We need a guard over the powder hopper of a calf feeder, so that nobody reaches the agitator while filling. It lies on a flat frame with a 416 x 268 mm opening. From the opening's middle, the frame has M5 threads at ±220 mm across and ±104 mm front to back. The agitator's highest point is 260 mm below.

For cleaning, the guard has to come out upwards, flat, through a 476 x 316 mm filling hole with 16 mm corner radii, on the same centre. Milk powder must fall through freely, and a 25 kg sack may be rested on it. Reach distances follow ISO 13857. It meets powder, damp air and wash water. 500 a year.

The guard has to stop a hand, pass powder and carry 250 N. I cut it from 3 mm 304 sheet by laser; it stays flat, so there is nothing to bend and nowhere for powder to cake.

Slots are 20 mm wide. Up to that width the standard asks for 120 mm of distance, and there are 260; a wider long slot would need 850. Thirty slots of 128 mm in two rows leave about two thirds of the opening free.

The bars between them are 6 mm wide. If fourteen bars share the sack over the 268 mm span, 2 mm sheet bends with 600 N mm / 4 mm³ = 150 MPa, below the yield of about 210. That is for a sack laid flat. Set down on its edge along the middle, it bends each bar with 250 N / 14 x 268 mm / 4 = 1200 N mm, or 300 MPa, and 2 mm bars would stay bent. So the sheet is 3 mm thick: 1200 N mm / 9 mm³ = 133 MPa.

The plate is 464 x 304 mm. It laps the frame by 24 mm at the sides, where the screws sit, and by 18 mm at front and back, and still has 6 mm all round in the filling hole. Four 6 mm holes take the M5 screws.

CAD program (CadQuery, mm):

```python
"""Hopper guard."""

import cadquery as cq


def pairs(u, vs):
    """Places at plus and minus u, for each v."""
    return [(side * u, v) for v in vs for side in (-1, 1)]


COLLAR = (262, -138, 226)
GUARD_T, GUARD_HALF, GUARD_LAP, GUARD_SCREWS = 3, (208, 134), (24, 18), pairs(220, (-60, 148))

GUARD_Y = (COLLAR[1] + COLLAR[2]) / 2


def make_hopper_guard():
    """Slots of 20, over 200 above the agitator: ISO 13857. Unscrewed, it lifts out through the filling hole.

    The opening's middle is at x = 0, y = 44 (GUARD_Y); z = 0 is the underside, on the frame.
    """
    half, deep = [size + lap for size, lap in zip(GUARD_HALF, GUARD_LAP)]
    middle = cq.Workplane("XY", origin=(0, GUARD_Y, 0))
    plate = middle.rect(2 * half, 2 * deep).extrude(GUARD_T).edges("|Z").fillet(14)
    slots = middle.rarray(26, 2 * 68, 15, 2).slot2D(128, 20, 90).extrude(GUARD_T)
    screws = cq.Workplane("XY").pushPoints(GUARD_SCREWS).circle(6 / 2).extrude(GUARD_T)
    return plate.cut(slots).cut(screws)


result = make_hopper_guard()
```
